- Upper back and top skin of the pedestal in which a robot arm stands sunk.
- Datum: x = 0 on the arm's vertical axis, y = 0 on the centre plane, z = 0 on the floor.
- Below it, a foot skin ends at z 294.5 in the same back plane: x -235 at z 110, leaning forward 3.5°.
- Flat side panels have outer faces at y ±229; their edges run 39.5 mm inside this skin's outer face.
- A front skin is butt welded to it across the top, at x 101.3, z 788.
- A sunk tray round the arm is welded in: y ±151, x -143 to 143.
- Two brackets on a plate at z 520 hold the back from inside, at y ±80.
- Indoors, touched by hands. 60 a year.

Back and top come from one blank of 1.5 mm DC01, so the most visible round has no seam. It is rolled to R98 through 86.5°. The front is left to the neighbouring skin, so this blank has a single roll.

Both long edges are folded over at 45°, 38 mm across and 38 mm down, to meet the side panels at y ±229. The folds stop at the round, because a folded edge can't follow a roll; a pressed corner is welded in on each side.

The tray's opening is 302 mm wide and runs out through the front edge. That leaves two arms of 78 mm, which the folds stiffen until the front skin ties them together. At the back the opening reaches into the round, to x -143. Its end is cut square to the curve there, so the tray meets a square edge.

The lower edge at z 295.5 leaves a 1 mm seam over the foot skin.

CAD program (CadQuery, mm):

```python
"""Pedestal shell."""

import math
import cadquery as cq

SKIN, SKIN_BEND, ROOT_GAP = 1.5, 2, 0.1  # sheet of all panels; inside bend radius; gap in a butt weld
EDGE_R, SEAM_L = 0.3, 100  # round on the cut edges of panels that a hand meets; the short edges that are butt welded to the pressed corners stay square
HEM_Z = 110
PED_HALF, PED_CHAMFER, PED_TOP = 229, 38, 788
PED_BACK_X, PED_BACK_LEAN, PED_FRONT_X, PED_FRONT_LEAN = -235, 3.5, 228, 10
PED_TOP_R = 98
PED_SEAM_Z = 295
BRIDGE_Z = 536
INSERT_HALF = 151
INSERT_FROM = -143
INSERT_TO = 143


def sin(degrees):
    return math.sin(math.radians(degrees))


def cos(degrees):
    return math.cos(math.radians(degrees))


def tan(degrees):
    return math.tan(math.radians(degrees))


def polar(radius, angle, centre=(0, 0)):
    return centre[0] + radius * cos(angle), centre[1] + radius * sin(angle)


def setback(angle):
    """From the sharp corner to where a bend of the skin begins."""
    return (SKIN_BEND + SKIN) * tan(angle / 2)


def ped_back(z):
    return PED_BACK_X + (z - HEM_Z) * tan(PED_BACK_LEAN)


def ped_front(z):
    return PED_FRONT_X - (z - BRIDGE_Z) * tan(PED_FRONT_LEAN)


PED_FLAT = PED_HALF - PED_CHAMFER - setback(45)

# the round between back and top, and the seam where the front round begins
FOOT_Z = PED_SEAM_Z + 0.5
BACK_REACH = PED_TOP_R * tan((90 - PED_BACK_LEAN) / 2)
CENTRE = (ped_back(PED_TOP) + BACK_REACH, PED_TOP - PED_TOP_R)
SEAM_X = ped_front(PED_TOP) - PED_TOP_R * tan((90 - PED_FRONT_LEAN) / 2) - ROOT_GAP


def tray(origin, way, length):
    """A straight of the sheet, with the edges folded down along both sides."""
    outer, inner = SKIN_BEND + SKIN, SKIN_BEND
    right, left = (PED_FLAT, -outer), (-PED_FLAT, -outer)
    lip = SKIN * cos(45)
    return (
        cq.Workplane(cq.Plane(origin=origin, xDir=(0, 1, 0), normal=way))
        .moveTo(-PED_FLAT, 0)
        .lineTo(PED_FLAT, 0)
        .threePointArc(polar(outer, 67.5, right), polar(outer, 45, right))
        .lineTo(PED_HALF, -PED_CHAMFER)
        .lineTo(PED_HALF - lip, -PED_CHAMFER - lip)
        .lineTo(*polar(inner, 45, right))
        .threePointArc(polar(inner, 67.5, right), (PED_FLAT, -SKIN))
        .lineTo(-PED_FLAT, -SKIN)
        .threePointArc(polar(inner, 112.5, left), polar(inner, 135, left))
        .lineTo(-PED_HALF + lip, -PED_CHAMFER - lip)
        .lineTo(-PED_HALF, -PED_CHAMFER)
        .lineTo(*polar(outer, 135, left))
        .threePointArc(polar(outer, 112.5, left), (-PED_FLAT, 0))
        .close()
        .extrude(length)
    )


back = tray(
    (ped_back(FOOT_Z), 0, FOOT_Z),
    (sin(PED_BACK_LEAN), 0, cos(PED_BACK_LEAN)),
    (PED_TOP - FOOT_Z) / cos(PED_BACK_LEAN) - BACK_REACH,
)
top = tray((CENTRE[0], 0, PED_TOP), (1, 0, 0), SEAM_X - CENTRE[0])

start = 180 - PED_BACK_LEAN
middle = (start + 90) / 2
inside_r = PED_TOP_R - SKIN
top_round = (
    cq.Workplane("XZ")
    .moveTo(*polar(PED_TOP_R, start, CENTRE))
    .threePointArc(polar(PED_TOP_R, middle, CENTRE), polar(PED_TOP_R, 90, CENTRE))
    .lineTo(*polar(inside_r, 90, CENTRE))
    .threePointArc(polar(inside_r, middle, CENTRE), polar(inside_r, start, CENTRE))
    .close()
    .extrude(PED_FLAT, both=True)
)

# the opening's end is square to the rolled corner
end = math.degrees(math.acos((INSERT_FROM - CENTRE[0]) / PED_TOP_R))
opening = (
    cq.Workplane("XZ")
    .polyline([
        polar(80, end, CENTRE),
        polar(130, end, CENTRE),
        (INSERT_TO, PED_TOP + 20),
        (INSERT_TO, PED_TOP - 25),
    ])
    .close()
    .extrude(INSERT_HALF, both=True)
)

sheet = back.union(top_round).union(top).cut(opening)

ROUND_Z = polar(PED_TOP_R, start, CENTRE)[1]


def is_cut_edge(edge):
    """Long straight edges of the foot, the opening and the folded sides, but not the lines where bends begin."""
    if edge.geomType() != "LINE" or edge.Length() <= SEAM_L:
        return False
    y, z = abs(edge.Center().y), edge.Center().z
    across = y < 1 and abs(z - ROUND_Z) > 1
    return across or abs(y - INSERT_HALF) < 1 or y > PED_HALF - SKIN


result = sheet.edges().filter(is_cut_edge).fillet(EDGE_R)
```
